Front plate for the operator's controls on a wet grinding machine. Sizes are from the middle of the plate, x to the right and y up.

- It closes a window of 398 x 172 mm in a flat, upright sheet-steel front that offers 430 x 204 mm. The lowest 4 mm of that are the rounding of a bend, so the flat ends at y -98.
- Six M4 threads in that front: x -206.5, 0 and 206.5, at y ±94.
- It carries a touch panel: cut-out 192 x 138 mm, front frame 200 x 146 mm.
- It also carries eight 22 mm control devices, holes 22.3 mm. In front they are up to 35 mm across; behind, 30 mm wide and 40 mm high.
- All devices must pass through the window when the plate is taken off with its wiring.
- Oily hands, coolant mist, daily wiping. 180 a year.

Wiping and coolant mist would soon mark paint round the buttons, so the plate is brushed 304, laser-cut from 2 mm sheet. It stays flat: at 426 x 202 mm it laps the window by 14 mm at the sides and 15 mm above and below, which leaves room for the six 4.5 mm screw holes. Its lowest 3 mm stand over the front's bend, up to 1.4 mm clear of it; the screw holes end at y -96.25, still on the flat.

The touch panel goes to the left, with its cut-out centred at x -97.5, y -3.5. The devices form two rows of four to its right, 49.5 mm apart across and 79 mm apart in height. Their 30 mm wide rear blocks then have 19.5 mm between them for fingers and wires. The last column is at x 179.75, so its blocks end at 194.75 and still pass the window's edge at 199.

CAD program (CadQuery, mm):

```python
"""Control panel."""

import cadquery as cq


def grid(us, vs):
    """Every pair of the two rows of coordinates."""
    return [(u, v) for u in us for v in vs]


def both(u):
    return (-u, u)


def row(count, pitch, centre=0):
    return [centre + (k - (count - 1) / 2) * pitch for k in range(count)]


CLEAR = {3: 3.4, 4: 4.5, 5: 5.5, 6: 6.6, 8: 9, 10: 11, 16: 17.5}
PANEL_W, PANEL_H, PANEL_T = 426, 202, 2
PANEL_SCREWS = grid(row(3, 206.5), both(94))
SCREEN_AT = (-97.5, -3.5)
SCREEN_CUT = (192, 138)
DEVICE_X, DEVICE_Z, DEVICE_HOLE = row(4, 49.5, 105.5), (38, -41), 22.3  # IEC 60947-5-1, 22 mm

panel = (
    cq.Workplane("XY")
    .rect(PANEL_W, PANEL_H)
    .extrude(-PANEL_T)
    .edges("|Z")
    .fillet(2)
    .pushPoints([SCREEN_AT])
    .rect(*SCREEN_CUT)
    .cutThruAll()
    .pushPoints(grid(DEVICE_X, DEVICE_Z))
    .hole(DEVICE_HOLE)
    .pushPoints(PANEL_SCREWS)
    .hole(CLEAR[4])
)

result = panel
```
